At the free end of a conveyor's guard, a floor-level member has to join the front guard to the rear hood frame and carry both on two bought levelling feet with M12 spindles. Measured back from the guard's front face, a front rail ends at 35 mm and sends an M6 screw 11 mm into the middle of the member's end; at the rear, a 35 mm tube from 795 to 830 mm lies on top and is held by an M6 screw from above, on the tube's centre line and 10 mm to the right of the member's middle. The member occupies the height from 235 to 270 mm above the floor, the spindles may rise 15 mm above it, and guard and hood load it with up to 400 N; 12 a year are needed, for a dry hall.

Every joint here is a thread, so the member is solid: 35 mm square bar in 6063-T6, 795 mm long. A tube would leave only its wall for the M12 spindles, while the bar gives them 35 mm of thread.

The feet stand 95 and 765 mm back from the front face. The rear one is kept forward of the hood's tube, because its spindle comes out of the top and would otherwise run into it.

If all 400 N came midway between the feet, the moment would be 67 Nm and the stress about 9 MPa.

The front end has a blind M6 thread, 16 mm deep, for the 11 mm of screw. The rear M6 goes right through. The bar is sawn, drilled, tapped and anodised.

The part in CadQuery (millimetres):

```python
"""Guard sill. y runs back from the guard's front face; x and z start at the bar's middle, which lies 252.5 above the floor."""

import cadquery as cq

PITCH = {6: 1}  # coarse threads
PROFILE = 35
MID = PROFILE / 2
HOOD_DEPTH = 830
SILL_SCREW = 10
GUARD_FEET_Y = (95, 765)

piece = (
    cq.Workplane("XY", origin=(0, PROFILE, 0))
    .box(PROFILE, HOOD_DEPTH - PROFILE, PROFILE, centered=(True, False, True))
    .faces(">Z")
    .workplane(origin=(0, 0, 0))
    .pushPoints([(0, y) for y in GUARD_FEET_Y])
    .hole(12)
    .faces(">Z")
    .workplane(origin=(0, 0, 0))
    .pushPoints([(SILL_SCREW, HOOD_DEPTH - MID)])
    .hole(6)
)

# Blind threads, drilled three pitches deeper.
piece = (
    piece.faces("<Y")
    .workplane(origin=(0, PROFILE, 0))
    .hole(6 - PITCH[6], 16 + 3 * PITCH[6])
    .faces("<Y")
    .workplane(origin=(0, PROFILE, 0))
    .hole(6, 16)
)

result = piece
```
